Design the liquid tank of a crop-spraying drone: 10 litres, 200 a year. Datum: the ground below the drone's centre; x to the tail, y to the right, z up, in mm.

- It hangs from four lugs at x ±70, y ±134, z 307.
- Four legs pass at x ±70. At z 305 their inner sides are at y ±172; lower down they are wider apart.
- A battery tray, 204 x 190, is screwed down at x -75 and 85, y ±87, z 259. The 193 x 154 x 65 battery leaves toward the tail after a 12 lift. Rain must drain from under it.
- Pump: four feet at y -35 and 20, z 187 and 237, their faces at x 152.
- Outlet: 16 spigot, lowest point, centre; it hangs 22 lower and must clear 90.
- Filler neck: 50 spigot, at x 166, y -156, seat at z 286.
- Full, with pump and battery, it bears 460 N downward.
- Farm chemicals, sun.

A closed vessel with a sunken bay, at 200 a year, suits rotational moulding. It needs no core and only a simple mould. HDPE resists farm chemicals and can be welded; plain HDPE turns brittle in the sun, so the powder is a UV-stabilised grade. The wall is 3 mm, with rounded corners that let the powder flow. Sharp edges mould poorly, so the lip's two long edges and the gutter's edges along the lip are rounded to 3 mm. The sunk panel in the tail wall ends below the lip, which would otherwise run out in a 45° edge. The lip's ends, the sides of the bay's opening in the tail wall, the gutter's other edges and the recess round the filler are still drawn sharp; they must be rounded to 3 mm before the mould is made.

The body is about 308 mm square at the rim and tapers below. It holds 10.2 litres below the neck. Its top sinks to z 257 for the battery tray and opens to the tail over a lip at 266, which the 12 mm lift clears. A sloping gutter drains the bay through that lip.

The floor falls to a flat sump at z 123, so the outlet's lowest point is at 101. An elbow at one corner brings the filler out beside the battery.

Eight 16 mm holes take closed, spin-welded bosses for lugs and tray, so no screw passes into the liquid. The tail wall is sunk flat at x 141, for welded pump feet 11 mm high.

The part in CadQuery (millimetres):

```python
"""Tank, rotationally moulded in a UV-stabilised grade of HDPE."""

import math
import cadquery as cq

SIDES = (1, -1)


def sin(a):
    return math.sin(math.radians(a))


def cos(a):
    return math.cos(math.radians(a))


def tan(a):
    return math.tan(math.radians(a))


LEG_X = 70
TANK_CORE = 108
TANK_TOP = 305
TANK_FLOOR = 129
TANK_WALL = 3
TANK_SIDE = [(10, TANK_FLOOR, 9), (40, 184, 90), (42.5, 277, 2), (46.5, 281, 4), (45.5, TANK_TOP, 7)]
PANEL_X, PANEL_Y, PANEL_HALF, PANEL_TOP, PANEL_BEVEL = 141, 144, 66, 261.5, 30  # the panels end below the bay's lip
BAY_FLOOR, BAY_LIP, BAY_CORE, BAY_BACK, BAY_CORNER = 257, 266, 84, 98, 23
GUTTER_AT, GUTTER_W, GUTTER_FALL = (80, -56), 20, 4  # drains the bay's floor through its lip, beside the pump
DIMPLE_D, DIMPLE_H = 14, 2
DIMPLES = [(a * 45, b * 135) for a in SIDES for b in SIDES] + [(-130, s * 30) for s in SIDES]
FILLER_AT, BOWL_R, BOWL_Z, SHOULDER_Z, DUCT_L = (166, -156), 38, 232, 286, 62
NECK_HOLE = 50
LID_D = 62
SUMP_R = 100
SUMP_FLAT = 22
SUMP_Z = 123
OUTLET_D = 16
BUNG_PLUG = 16
HANGERS = [(a * LEG_X, b * 134) for b in SIDES for a in SIDES]
TRAY_X = 5
TRAY_HOLES = [(a * 80, b * 87) for a in SIDES for b in SIDES]


def outline(corners, inset=0):
    """A sketch from anticlockwise corners (x, y, radius), drawn inset inside them."""
    points, radii = [], []
    for before, here, after in zip(corners[-1:] + corners[:-1], corners, corners[1:] + corners[:1]):
        corner = cq.Vector(*here[:2])
        a = (corner - cq.Vector(*before[:2])).normalized()
        b = (cq.Vector(*after[:2]) - corner).normalized()
        points.append(corner + cq.Vector(-a.y - b.y, a.x + b.x) * (inset / (1 + a.dot(b))))
        radii.append(here[2] and here[2] - math.copysign(1, a.cross(b).z) * inset)
    face = cq.Face.makeFromWires(cq.Wire.makePolygon(points, close=True))
    for point, radius in zip(points, radii):
        if radius > 0:
            vertex = min(face.Vertices(), key=lambda v: (v.Center() - point).Length)
            face = face.fillet2D(radius, [vertex])
    return cq.Sketch().face(face.outerWire())


def upright(x, y, a):
    """An upright workplane through (x, y), with its x axis turned to the angle a."""
    return cq.Workplane(cq.Plane(origin=(x, y, 0), xDir=(cos(a), sin(a), 0), normal=(sin(a), -cos(a), 0)))


def side_face(corners, inset):
    """An upright profile from the axis outward, drawn inset inside its corners."""
    # the edge on the axis starts out by the inset, which brings it back to the axis
    return outline([(-inset, corners[0][1], 0), *corners, (-inset, corners[-1][1], 0)], inset)


def tub(side, inset, x0, x1, y0, y1):
    """The profile carried round a rectangle."""
    profile = side_face(side, inset)
    bottom, top = side[0][1] + inset, side[-1][1] - inset
    corners = [(x1, y1, 0, y1 - y0), (x0, y1, 90, x1 - x0), (x0, y0, 180, y1 - y0), (x1, y0, 270, x1 - x0)]
    part = (
        cq.Workplane("XY", origin=((x0 + x1) / 2, (y0 + y1) / 2, bottom))
        .rect(x1 - x0, y1 - y0)
        .extrude(top - bottom)
    )
    for x, y, a, length in corners:
        part = part.union(upright(x, y, a).placeSketch(profile).revolve(90, (0, 0, 0), (0, 1, 0)))
        part = part.union(upright(x, y, a).placeSketch(profile).extrude(length))
    return part


def bay(floor, x0, x1, inset):
    """The room that the battery bay takes, flared so that it rounds the rim."""
    side = [
        (BAY_CORNER, floor, 6),
        (BAY_CORNER + (TANK_TOP - floor) * tan(3), TANK_TOP, 6),
        (BAY_CORNER + 14, TANK_TOP, 0),
        (BAY_CORNER + 14, TANK_TOP + 10, 0),
    ]
    return tub(side, -inset, x0, x1, -BAY_CORE, BAY_CORE)


def gutter(inset):
    """A channel that starts level with the bay's floor and falls toward the tail."""
    half = GUTTER_W / 2
    plane = cq.Plane(
        origin=(*GUTTER_AT, BAY_FLOOR), xDir=(0, 1, 0), normal=(cos(GUTTER_FALL), 0, -sin(GUTTER_FALL))
    )
    profile = outline([(-half, 0, 5), (half, 0, 5), (half + 2, 35, 0), (-half - 2, 35, 0)], -inset)
    return cq.Workplane(plane).placeSketch(profile).extrude(2 * TANK_CORE)


def bay_room(inset):
    """The bay, its open end toward the tail, and its gutter."""
    return (
        bay(BAY_FLOOR, -BAY_CORE, BAY_BACK, inset)
        .union(bay(BAY_LIP, BAY_CORE / 2, 2 * TANK_CORE + 30, inset))
        .union(gutter(inset))
    )


def panel(depth, inset):
    """A sunk panel in the wall that faces +X."""
    run = 25 / tan(PANEL_BEVEL)
    profile = outline(
        [
            (depth, PANEL_HALF, 10),
            (depth, -PANEL_HALF, 10),
            (depth + 25, -PANEL_HALF - run, 0),
            (depth + 25, PANEL_HALF + run, 0),
        ],
        -inset,
    )
    slope = cq.Plane(origin=(depth, 0, PANEL_TOP - 8), xDir=(0, 1, 0), normal=(-1, 0, 1))
    above = cq.Workplane(slope).workplane(offset=inset).rect(400, 400).extrude(200)
    return (
        cq.Workplane("XY", origin=(0, 0, TANK_FLOOR))
        .placeSketch(profile)
        .extrude(TANK_TOP - TANK_FLOOR)
        .cut(above)
    )


def tank_body(inset):
    """The tank as a solid: its outside, or with the wall as inset the room inside."""
    tank = tub(TANK_SIDE, inset, -TANK_CORE, TANK_CORE, -TANK_CORE, TANK_CORE)
    for angle, depth in ((0, PANEL_X), (90, PANEL_Y), (180, PANEL_X), (270, PANEL_Y)):
        tank = tank.cut(panel(depth, inset).rotate((0, 0, 0), (0, 0, 1), angle))
    tank = tank.cut(
        cq.Solid.makeCone(
            LID_D / 2 + 3 + inset, LID_D / 2 + 5 + inset, 30, cq.Vector(*FILLER_AT, SHOULDER_Z - inset)
        )
    )

    bowl = side_face([(BOWL_R, BOWL_Z, BOWL_R - 2), (BOWL_R + 0.5, SHOULDER_Z, 4)], inset)
    tank = tank.union(upright(*FILLER_AT, 45).placeSketch(bowl).revolve(360, (0, 0, 0), (0, 1, 0)))
    for angle, length in ((45, -DUCT_L), (225, DUCT_L)):
        tank = tank.union(upright(*FILLER_AT, angle).placeSketch(bowl).extrude(length))

    tank = tank.cut(bay_room(inset))
    dimple_r = (DIMPLE_D + inset) / 2
    for x, y in DIMPLES:
        tank = tank.cut(
            cq.Solid.makeCone(
                dimple_r - DIMPLE_H, dimple_r, DIMPLE_H, cq.Vector(x, y, TANK_TOP - inset - DIMPLE_H)
            )
        )
    return tank.union(
        cq.Workplane(obj=cq.Solid.makeCone(SUMP_FLAT, SUMP_R, TANK_FLOOR - SUMP_Z, cq.Vector(0, 0, SUMP_Z + inset)))
    )


# The lip's long edges, and the gutter's along the lip: middle (x, y), turn and length
LIP_EDGES = [
    (121.5, 0, 0, 2 * BAY_CORE),
    (150.2, 0, 180, 2 * BAY_CORE),
    (136, GUTTER_AT[1] + 10.7, 90, 36),
    (136, GUTTER_AT[1] - 10.7, 270, 36),
]


def edge_cutter(length):
    """Rounds a level edge along Y, with the tank toward +X and below; the radius is the wall, so the room inside needs none."""
    reach = TANK_WALL - 0.25  # the round crosses both faces, which lean a little, and doesn't just touch them
    profile = (
        cq.Sketch()
        .push([((reach - 1) / 2, (1 - reach) / 2)])
        .rect(reach + 1, reach + 1)
        .reset()
        .push([(reach, -reach)])
        .circle(TANK_WALL, mode="s")
        .reset()
    )
    return cq.Workplane("XZ", origin=(0, length / 2, 0)).placeSketch(profile).extrude(length)


TANK_SEATS = [(x, y, TANK_TOP) for x, y in HANGERS] + [(TRAY_X + x, y, BAY_FLOOR) for x, y in TRAY_HOLES]
TANK_HOLES = [(at, BUNG_PLUG) for at in TANK_SEATS] + [
    ((0, 0, SUMP_Z), OUTLET_D),
    ((*FILLER_AT, SHOULDER_Z), NECK_HOLE),
]

tank = tank_body(0)
for x, y, turn, length in LIP_EDGES:
    tank = tank.cut(edge_cutter(length).rotate((0, 0, 0), (0, 0, 1), turn).translate((x, y, BAY_LIP)))
tank = tank.cut(tank_body(TANK_WALL))
for at, d in TANK_HOLES:
    tank = tank.cut(cq.Workplane("XY", origin=at).cylinder(2 * TANK_WALL + 2, d / 2))

result = tank
```
